A suction hose hangs in loops beside a robot's arm. Its swivelling holder has to sit well out to the side of a flat rail that runs along the top of the arm.

Coordinates start at the first screw hole in the rail: x forward along the arm, y outward.

- The rail has two holes for M6 screws, at 0 / 0 and −2 / 20 mm, with nuts beneath. Its edge is at y 33 mm. One of the rail's own screws stands at −22 / −12 mm, with a button head 15 mm across that the bar must clear.
- The hose holder is centred at −39 / 174 mm, on the level of the bar's upper face. It has two M5 screws, 56 mm apart along y. There should be no loose nuts out there.
- The hose pulls up or down with up to 100 N as the arm moves.
- Indoor use, splashes possible.
- Quantity: 800 a year.

This is a cantilever 141 mm long beyond the rail, and a flat bar does it without a bend. I laser-cut it from 6.35 mm S355, then drill and tap the holder's threads. M5 gets 6.35 / 0.8 = 7.9 turns in the bar itself, so no nuts hang at its end.

Beyond the rail the bar is 37 mm wide and slants back, because the holder lies 39 mm behind the screws. Where it turns, both edges have a 20 mm radius, so the bend in the outline does not gather stress.

The weakest place is the outer screw hole when the hose pulls upward. There 27.8 mm of width is left, and 100 N at 154 mm gives 15,400 / 187 = 82 MPa against a yield of 355 MPa. The end then gives by less than 1 mm, which a hose does not notice. Two screws 20 mm apart keep the bar from swinging. Its edges are broken by tumbling before the powder coat.

The part in FreeCAD (millimetres):

```python
"""Holder bar. The first screw hole lies at x 20, y 12; z = 0 is the underside, which lies on the rail."""

import math
import FreeCAD as App
import Part
from FreeCAD import Vector

CLEAR = {3: 3.4, 4: 4.5, 5: 5.5, 6: 6.6, 8: 9, 10: 11, 16: 17.5}


def rounded(points):
    """A face through (x, y, corner radius) points."""
    corners = []
    for k, (x, y, r) in enumerate(points):
        corner = Vector(x, y, 0)
        back = (Vector(*points[k - 1][:2], 0) - corner).normalize()
        ahead = (Vector(*points[(k + 1) % len(points)][:2], 0) - corner).normalize()
        half = back.getAngle(ahead) / 2
        inward = (back + ahead).normalize()
        reach = r / math.tan(half)
        middle = corner + inward * (r / math.sin(half) - r)
        corners.append((corner + back * reach, middle, corner + ahead * reach))
    edges = []
    for a, b in zip(corners, [*corners[1:], corners[0]]):
        edges += [Part.Arc(*a).toShape(), Part.LineSegment(a[2], b[0]).toShape()]
    return Part.Face(Part.Wire(edges))


OUTRIGGER_T = 6.35
GUIDE_PITCH = 56
OUTER_GUIDE = (-19, 186)
BAR_SCREWS = [(20, 12), (18, 32)]
HOLDER_BAR = [(8, 2, 3), (34, 2, 3), (34, 45, 20), (-2, 222, 3), (-40, 222, 3), (-4, 45, 20)]
OUTER_GUIDE_HOLES = [(OUTER_GUIDE[0], OUTER_GUIDE[1] + way * GUIDE_PITCH / 2) for way in (1, -1)]

bar = rounded(HOLDER_BAR).extrude(Vector(0, 0, OUTRIGGER_T))
holes = [(*p, CLEAR[6]) for p in BAR_SCREWS] + [(*p, 5) for p in OUTER_GUIDE_HOLES]
drills = [Part.makeCylinder(d / 2, OUTRIGGER_T + 2, Vector(x, y, -1)) for x, y, d in holes]

result = bar.cut(drills)
Part.show(result)
```
